The operator of a fire unit stands at its front and must open a ball valve 1.4 m away by a quarter turn to the left. Design the link he turns.

All distances run from the valve's axis towards the front. A universal joint on the valve's stem has a 16 mm bore; the link's end goes in to 112 mm, and a 5 mm cross pin holds it at 123 mm. Two beams, each 50.8 mm deep and centred at 683 and 1,283 mm, have 16.5 mm holes in line for it to turn in. Beyond the second beam the space is free to 1,430 mm, but for a nitrogen cylinder's shipping cap: it lies below the link, 135 mm from its axis at the nearest, and reaches out to 1,377 mm. It comes off before the unit is used. With the valve shut, the pin is upright and the hand end should point inboard, 45° below level, so that it swings below the beam.

The valve needs 20 Nm, and friction adds about 1.5 Nm. Gloved hands may be asked for 200 N at most. Outdoor use; 60 a year.

Joint and beams are made for a 16 mm shaft, so a plain S235 rod of that size can be shaft and handle in one. It needs no weld and no loose lever. The rod is bent square at a 25 mm radius, drilled for the joint's pin and painted where nothing fits.

The straight part runs from 112 to 1,405 mm, which puts the handle about 97 mm clear of the front beam's face, centre to face, with room for a glove. The handle's inner side, at 1,397 mm, passes the cylinder's cap by 20 mm; that is tight for gloved fingers, but the cap is off when the unit is used. The handle reaches 170 mm from the rod's axis. Even gripped 130 mm out, the pull is 21.5/0.13 = 165 N, under the 200 N allowed.

Over nearly 1.3 m the rod twists about 3° at 21.5 Nm, so the handle goes that much past a quarter turn to bring the valve to its stop.

The 5 mm pin hole is 11 mm from the end. The handle is bent 45° round from it, so that it points down and inboard when the valve is shut.

The part in FreeCAD (millimetres):

```python
"""Foam rod, drawn upside down as it lies with the valve shut: X runs from the valve's axis towards the operator, Y points inboard and Z down."""

import math

import FreeCAD as App
import Part
from FreeCAD import Vector

PIN_D = 5
PIPE_X = 1435
ROD_D = 16
ROD_R = 25
HANDLE_X = 30
HANDLE = 170
HANDLE_TURN = -45
JOINT_X = 98
JOINT_PIN = 25
JOINT_GAP = 14

start = JOINT_X + JOINT_GAP
corner = PIPE_X - HANDLE_X

bend_start = Vector(corner - ROD_R, 0, 0)
bend_mid = Vector(
    corner - ROD_R + ROD_R * math.sin(math.radians(45)),
    0,
    ROD_R - ROD_R * math.cos(math.radians(45)),
)
bend_end = Vector(corner, 0, ROD_R)

run = Part.Wire([
    Part.LineSegment(Vector(start, 0, 0), bend_start).toShape(),
    Part.Arc(bend_start, bend_mid, bend_end).toShape(),
    Part.LineSegment(bend_end, Vector(corner, 0, HANDLE)).toShape(),
])

profile = Part.Wire([Part.Circle(Vector(start, 0, 0), Vector(1, 0, 0), ROD_D / 2).toShape()])
rod = run.makePipeShell([profile], True, False)
rod.rotate(Vector(0, 0, 0), Vector(1, 0, 0), HANDLE_TURN)

pin_hole = Part.makeCylinder(PIN_D / 2, 2 * ROD_D, Vector(JOINT_X + JOINT_PIN, 0, -ROD_D))

result = rod.cut(pin_hole)
Part.show(result)
```
